It closes the rear of a small servo motor and locates the rotor. Datum: the open rear face of the aluminium motor carrier, z positive away from the motor.

- Carrier: Ø57.7 outside, Ø50.4 register 3.5 mm deep, four M2 threads on a 27 mm radius at 45°, 135° and so on.
- Rotor bearing 15 × 24 × 5, front face at z = −4.7, true to the register within 0.015 mm. It takes the gear's thrust, about 40 N, both ways.
- The rotor ends at z = −6.5. The windings, Ø35 to Ø47, end at z = −3.5.
- Brake: sits at z = 2.5 on three M2 screws, 16.8 mm radius, at 30°, 150° and 270°. Its Ø23.9 spigot reaches in to the bearing's outer ring.
- Encoder standoffs: three M2.5 studs, 22.8 mm radius, at 0°, 120° and 240°.
- The motor's leads come out at 180°, 22 mm radius.
- 3,000 a year.

The bearing seat must be true to the register, so the plate is turned from 6061 bar with both held to 0.015 mm, then drilled, tapped and notched. Aluminium expands with the carrier, which keeps the fit.

The spigot is 50.42 mm, a light press in the register: no play is left to shift the rotor. It is 3 mm deep and stops 0.5 mm short of the windings. Only a slim boss of Ø29 goes further, inside the windings, to reach the bearing.

There a 1 mm lip stands in front of the outer ring and the brake's spigot closes the seat behind it, so thrust is taken both ways. The seat has 0.01 mm of play for a bond. The lip's front stays 0.8 mm off the rotor.

The rim is 2.5 mm thick. With the spigot, the brake and standoff threads run through 5.5 mm of metal. An 11 mm notch, open at the rim, lets the leads out.

The part in OpenSCAD (millimetres):

```openscad
// Small bearing plate. z runs away from the motor, and the carrier's open rear face is at z = 56.

$fn = 192;

eps = 0.01;

EDGE = 0.3;
CLOSE_PLAY = 0.01;

// Sizes of the small joint that this motor drives.
screw = 2;
carrier_r = 29;
motor_z = 36;
carrier_end = 56;
rear_bearing = [15, 24, 5];
stator_r = 25;
stack = 9;
winding = 3.5;
plate_end = 58.5;
plate_screw_r = 27;
post_r = 22.8;
lead_r = 22;
brake_screw_r = 16.8;

PLATE_SCREWS = 4;
BRAKE_SCREWS = 3;
POSTS = 3;
PLATE_SCREW_ANGLE = 45;
BRAKE_SCREW_ANGLE = 30;
WINDING_PLAY = 0.5;
CUP_RELIEF = 0.15;
// the bearing plate's own seat in the carrier
REGISTER_STEP = 0.2;
REGISTER_LENGTH = 3;
REGISTER_PRESS = 0.02;
ROTOR_GAP = 0.8;
PLATE_LIP = 1;
POST_SCREW = 2.5;
LEAD_NOTCH = 11;
MOTOR_LEADS = 180;

stack_end = motor_z + WINDING_PLAY + winding + stack;
rotor_end = stack_end + 0.5;
rear_bearing_z = rotor_end + ROTOR_GAP + PLATE_LIP;
register_r = stator_r + REGISTER_STEP;

// The lip that the rear bearing's outer ring stands on.
plate_bore_r = rear_bearing[1] / 2 - 1.3;

seat = (rear_bearing[1] + CLOSE_PLAY) / 2;
floor_z = rear_bearing_z;
spigot = register_r + REGISTER_PRESS / 2;
start = floor_z - PLATE_LIP;
spigot_z = carrier_end - REGISTER_LENGTH;
rim = carrier_r - CUP_RELIEF;

bearing_plate_outline = [
    [plate_bore_r, start, 0.2],
    [seat + 2.5, start, EDGE],
    [seat + 2.5, spigot_z],
    [spigot, spigot_z, EDGE],
    [spigot, carrier_end],
    [rim, carrier_end],
    [rim, plate_end, EDGE],
    [seat, plate_end, EDGE],
    [seat, floor_z],
    [plate_bore_r, floor_z]
];

// Centre of the round end of the notch for the motor's leads.
lead_notch_r = lead_r + 1.5;

through = plate_end - carrier_end + REGISTER_LENGTH;

function xy(p) = [p[0], p[1]];

function toward(p, other, size) = p + (other - p) * size / norm(other - p);

// The corners of an outline; a third number breaks that corner by so much.
function chamfered(points) = let (n = len(points)) [
    for (k = [0 : n - 1])
        let (
            p = xy(points[k]),
            neighbours = [xy(points[(k + n - 1) % n]), xy(points[(k + 1) % n])]
        )
        each len(points[k]) == 2
            ? [p]
            : [for (other = neighbours) toward(p, other, points[k][2])]
];

module circle_of(r, count, first = 0) {
    for (k = [0 : count - 1])
        rotate([0, 0, first + 360 * k / count])
            translate([r, 0, 0])
                children();
}

module bore(d, depth) {
    translate([0, 0, plate_end - depth - eps])
        cylinder(d = d, h = depth + 2 * eps);
}

module lead_notch() {
    rotate([0, 0, MOTOR_LEADS])
        hull()
            for (r = [lead_notch_r, lead_notch_r + LEAD_NOTCH])
                translate([r, 0, 0])
                    bore(LEAD_NOTCH, through);
}

difference() {
    rotate_extrude()
        polygon(chamfered(bearing_plate_outline));

    circle_of(plate_screw_r, PLATE_SCREWS, PLATE_SCREW_ANGLE)
        bore(screw + 0.2, through);
    circle_of(brake_screw_r, BRAKE_SCREWS, BRAKE_SCREW_ANGLE)
        bore(screw, through);
    circle_of(post_r, POSTS)
        bore(POST_SCREW, through);
    lead_notch();
}
```
